This housing hangs under a drone's hopper and meters granules up to 5 mm onto a spinning disc. Heights are from its top joint; angles run anticlockwise from above, with the rear at 90°.

- Hopper neck: 101 mm flange, 3 mm at the rim, clamped on a 12° back; 88.4 mm spigot, 3 mm deep, with a 4.4 mm notch at 90°.
- Gate: 4 mm plate with a 12.3 mm bore, top face at −11 mm. Shut, it covers 259° to 345° out to 42 mm radius. It opens by 90° anticlockwise and never sweeps 191° to 259°. A push-on washer for a 12 mm shaft, 25 mm across, holds it up from below.
- Its pinion, 43.5 mm across, turns 60.75 mm behind the axis.
- An 8 mm shaft turns on the axis.
- An M8 sensor looks up into the granules.
- The sensor's lead, 1.6 mm thick, and the disc motor's, 3 mm, pass out at the rear, about 24 mm from the middle toward 180°, at −26 mm.
- Guard sleeve: 89.3 mm across, from −43 to −30 mm, screwed at 15°, 135° and 255°, at −36 mm.

With the granules above, it carries 70 N in a hard landing. 1,000 a year.

Salts, knocks and a two-part mould point to glass-filled nylon, PA6-GF30. The load is only 70 N, so the side walls of 2.2 to 3.5 mm are set by moulding and stiffness.

The floor lies 8.2 mm below the joint, and the gate runs 0.3 mm under it on a moulded 12 mm pivot, which reaches 3.5 mm past the gate for the push-on washer. The orifice is a sector from 14 to 40 mm radius and from 265° to 335°. The shut gate overlaps it by 6° or more at both ends and by 2 mm outside. Its 26 mm width is five granules.

The sensor's 8.2 mm hole is at 224°, in the middle of the only sector that the gate leaves alone. An 8.8 mm bore lets the shaft turn free, and leaves the pivot a wall of 1.5 mm. A key at the rear enters the neck's notch.

The rear wall is open between −26 and 17 mm across, where the pinion reaches in and the leads pass out. All this draws straight up or down; only the three 3.2 mm side holes are drilled afterwards.

The model, in CadQuery:

```python
"""Spreader housing. z is measured up from the ground under the drone; the top joint is at z = 112."""

import math
import cadquery as cq

CLOSE_3 = 3.2  # close clearance for M3 and 2.9 screws
FLANGE_D = 101
FLANGE_T = 3
FLANGE_TAPER = 12
JOINT_Z = 112
KEY_W = 4
KEY_ANGLE = 90
HOUSING_D, HOUSING_WALL, HOUSING_FOOT, ORIFICE_Z = 95, 2.5, 69, 101.3
FLOOR_TOP, WINDOW_X = ORIFICE_Z + HOUSING_WALL, (-26, 17)
ORIFICE_RS, ORIFICE_ARC, ORIFICE_ANGLE = (14, 40), 70, 300  # what falls here leaves the disc a third of a turn later, through the guard's open rear
GATE_Z = 97
GATE_PIVOT_D = 12
SENSOR_D = 8
SENSOR_R = 31
SENSOR_ANGLE = 224
STEM_D = 8
STEM_PLAY = 0.4
SPOKE_ANGLES = (15, 135, 255)
HOUSING_SCREW_Z = 76


def tan(degrees):
    return math.tan(math.radians(degrees))


def polar(radius, degrees):
    return radius * math.cos(math.radians(degrees)), radius * math.sin(math.radians(degrees))


def sector(inner, outer, middle, arc, z, height, corner):
    start, end = middle - arc / 2, middle + arc / 2
    return (
        cq.Workplane("XY", origin=(0, 0, z))
        .moveTo(*polar(inner, start))
        .lineTo(*polar(outer, start))
        .threePointArc(polar(outer, middle), polar(outer, end))
        .lineTo(*polar(inner, end))
        .threePointArc(polar(inner, middle), polar(inner, start))
        .close()
        .extrude(height)
        .edges("|Z")
        .fillet(corner)
    )


def flange_height(d):
    """The flanges of outlet and housing thicken inward, so that the collar wedges them together."""
    return FLANGE_T + (FLANGE_D - d) / 2 * tan(FLANGE_TAPER)


def housing_radius(z):
    return HOUSING_D / 2 - (JOINT_Z - flange_height(HOUSING_D) - z) * tan(0.7)


def radial_holes(d, depth):
    hole = cq.Workplane("YZ", origin=(HOUSING_D / 2 + 1, 0, HOUSING_SCREW_Z)).circle(d / 2).extrude(-depth)
    return [hole.rotate((0, 0, 0), (0, 0, 1), a) for a in SPOKE_ANGLES]


SENSOR_AT, STEM_BORE_R, PIVOT_END = polar(SENSOR_R, SENSOR_ANGLE), STEM_D / 2 + STEM_PLAY, GATE_Z - 3.5


def housing_moulding():
    r, inner, (left, right) = HOUSING_D / 2, housing_radius(HOUSING_FOOT) - HOUSING_WALL + 0.3, WINDOW_X
    body = (
        cq.Workplane("XZ")
        .polyline([
            (housing_radius(HOUSING_FOOT), HOUSING_FOOT),
            (r, JOINT_Z - flange_height(HOUSING_D)),
            (FLANGE_D / 2, JOINT_Z - FLANGE_T),
            (FLANGE_D / 2, JOINT_Z),
            (r - 3, JOINT_Z),
            (r - 3.6, FLOOR_TOP),
            (STEM_BORE_R + 0.1, FLOOR_TOP),
            (STEM_BORE_R, PIVOT_END),
            (GATE_PIVOT_D / 2 - 0.07, PIVOT_END),
            (GATE_PIVOT_D / 2, ORIFICE_Z),
            (inner - 0.4, ORIFICE_Z),
            (inner, HOUSING_FOOT),
        ])
        .close()
        .revolve(360, (0, 0, 0), (0, 1, 0))
    )
    orifice = sector(*ORIFICE_RS, ORIFICE_ANGLE, ORIFICE_ARC, ORIFICE_Z, HOUSING_WALL, 3)
    sensor = cq.Workplane("XY", origin=(*SENSOR_AT, ORIFICE_Z)).circle((SENSOR_D + 0.2) / 2).extrude(HOUSING_WALL)
    key = (
        cq.Workplane(cq.Plane(origin=(*polar(r - 3, KEY_ANGLE), FLOOR_TOP), xDir=(*polar(1, KEY_ANGLE), 0), normal=(0, 0, 1)))
        .placeSketch(cq.Sketch().rect(4, KEY_W + 0.2).vertices().fillet(0.5))
        .extrude(JOINT_Z - 0.5 - FLOOR_TOP, taper=1)
    )
    # way for the pinion and the leads
    window = (
        cq.Workplane("XZ", origin=(0, r + 1, 0))
        .polyline([(left - 1, HOUSING_FOOT), (right + 1, HOUSING_FOOT), (right, ORIFICE_Z), (left, ORIFICE_Z)])
        .close()
        .extrude(r / 3)
    )
    return body.cut(orifice).cut(sensor).union(key).cut(window)


housing = housing_moulding()
for hole in radial_holes(CLOSE_3, 6):
    housing = housing.cut(hole)

result = housing
```
